Here is the moving part of a small double-acting air cylinder: it pushes a steel cam that closes a gripper. Datum is the rear stop, with the piston fully back.

The cylinder bore is 16 mm and the front stop lies 10.3 mm ahead; the stroke is 6 mm. The rod runs out through a bronze bearing with a 5 mm bore. The cam seats 17.9 mm from the datum. It has a centring socket 4 mm across and 1.5 deep, and an M2.5 screw comes through from the front, its tip reaching back to 12.4 mm from the datum. The piston must be held from behind while that screw is tightened.

A switch outside the cylinder reads the position from a disc magnet, 8 × 2 mm, carried at the piston's back. Air is clean, at 6 bar. 40 a year.

Rod and piston are one turned piece, so nothing can loosen between them. Stainless 303 machines well, slides in bronze, and being practically non-magnetic it leaves the magnet's field to the switch.

Stops 10.3 mm apart and a 6 mm stroke fix the head at 4.3 mm long. It is 15.8 mm across and floats on an O-ring, since the bearing does the guiding. The 13.6 mm groove squeezes a 1.5 mm ring to 1.2.

The 4.96 mm rod ends in a shoulder at 17.9 mm for the cam, with a 3.96 mm spigot, 1.3 mm long, to centre it. The push goes into the cam through the shoulder, a ring from 4 to 4.66 mm across, or 4.5 mm². The cam's screw loads it most: tightened to 0.25 N·m, it pulls with about 0.25 / (0.2 × 0.0025) = 500 N. With the air's 121 N that makes 621 N / 4.5 mm² = 138 MPa, and 303 yields at 190 or more. The spigot around its M2.5 thread sees at most 500 N / 7.4 mm² = 68 MPa. The thread is 7.6 mm deep.

In the back, an 8.1 mm seat takes the magnet just below flush, and two small holes take a pin spanner while the cam's screw is tightened.

The part in build123d (millimetres):

```python
"""Gripper piston."""

import math
from collections import namedtuple
from build123d import *

G18 = 9.73  # ISO 228 G1/8
TAP_DRILL = {2: 1.6, 2.5: 2.05, 3: 2.5, 4: 3.3, 5: 4.2, 6: 5, G18: 8.8}
BORE = 16
GLUE_PLAY = 0.1
PISTON_GROOVE_D = 13.6
GROOVE_W = 2
PLUG_NOSE = 2.8
ROD_PLAY = 0.04
GRIP_L = 17
GRIP_ROD_D = 5
GRIP_PISTON_L = 4.3
GRIP_PISTON_PLAY = 0.2
MAGNET_D = 8
MAGNET_T = 2
PILOT_PLAY = 0.04
GUIDE_FLOOR = 3.5
CAM_SPIGOT_D, CAM_SPIGOT = 4, 1.3
CAM_ROOM = 0.2  # the piston stops before the cam meets anything
CAM_Z = GRIP_L + CAM_ROOM
Drill = namedtuple("Drill", "at along d depth tapped point", defaults=(0, 118))
Z = Vector(0, 0, 1)
UP = (Align.CENTER, Align.CENTER, Align.MIN)


def facing(origin, z):
    return Plane(origin, z_dir=z).location


def drill(*holes):
    for hole in holes:
        r = (TAP_DRILL[hole.d] if hole.tapped else hole.d) / 2
        with Locations(facing(hole.at, hole.along)):
            Cylinder(r, hole.depth, align=UP, mode=Mode.SUBTRACT)
            if hole.tapped:
                Cylinder(hole.d / 2, hole.tapped, align=UP, mode=Mode.SUBTRACT)
            if hole.point < 180:
                with Locations((0, 0, hole.depth)):
                    Cone(r, 0, r / math.tan(math.radians(hole.point / 2)), align=UP, mode=Mode.SUBTRACT)


def through(at, along, d, length, tapped=False):
    return Drill(at, along, d, length, length if tapped else 0, 180)


def outline(points, plane=Plane.XY, rounds=()):
    """A closed outline; rounds gives (corner, radius)."""
    with BuildSketch(plane) as sketch:
        Polygon(*points, align=None)
        for corner, radius in rounds:
            fillet(sketch.vertices().sort_by_distance((*points[corner], 0))[0], radius)
    return Sketch([f if f.normal_at().dot(plane.z_dir) > 0 else -f for f in sketch.sketch.faces()])


def turn(points, rounds=(), mode=Mode.ADD):
    """Revolves (radius, z) points about Z."""
    revolve(outline(points, Plane.XZ, rounds), Axis.Z, mode=mode)


def piston_rim(z0, z1, play):
    """(radius, z) of a piston's rim with its O-ring groove."""
    r, mid = (BORE - play) / 2, (z0 + z1) / 2
    g0, g1 = mid - GROOVE_W / 2, mid + GROOVE_W / 2
    return [(r - 0.3, z0), (r, z0 + 0.3), (r, g0), (PISTON_GROOVE_D / 2, g0), (PISTON_GROOVE_D / 2, g1), (r, g1), (r, z1 - 0.3), (r - 0.3, z1)]


GRIP_SHOULDER = CAM_Z + GUIDE_FLOOR - PLUG_NOSE
GRIP_ROD_END = GRIP_SHOULDER + CAM_SPIGOT
GRIP_ROD_THREAD = Drill((0, 0, GRIP_ROD_END), -Z, 2.5, 9, 7.6)
GRIP_ROD_R, SPIGOT_R = (GRIP_ROD_D - ROD_PLAY) / 2, (CAM_SPIGOT_D - PILOT_PLAY) / 2
GRIP_RIM = piston_rim(0, GRIP_PISTON_L, GRIP_PISTON_PLAY)  # floats on its O-ring, clear of the bore
GRIP_ROD = [(GRIP_ROD_R, GRIP_PISTON_L), (GRIP_ROD_R, GRIP_SHOULDER - 0.4), (GRIP_ROD_R - 0.15, GRIP_SHOULDER),
            (SPIGOT_R, GRIP_SHOULDER), (SPIGOT_R, GRIP_ROD_END - 0.3), (SPIGOT_R - 0.3, GRIP_ROD_END)]
MAGNET_SEAT = through((0, 0, 0), Z, MAGNET_D + GLUE_PLAY, MAGNET_T + 0.1)
SPANNER_HOLES = [Drill((x, 0, 0), Z, 1.5, 1.2) for x in (-5.3, 5.3)]  # a pin spanner holds the piston against the cam's screw

with BuildPart() as part:
    turn([(0, 0), *GRIP_RIM, *GRIP_ROD, (0, GRIP_ROD_END)])
    drill(MAGNET_SEAT, GRIP_ROD_THREAD, *SPANNER_HOLES)

result = part.part
```
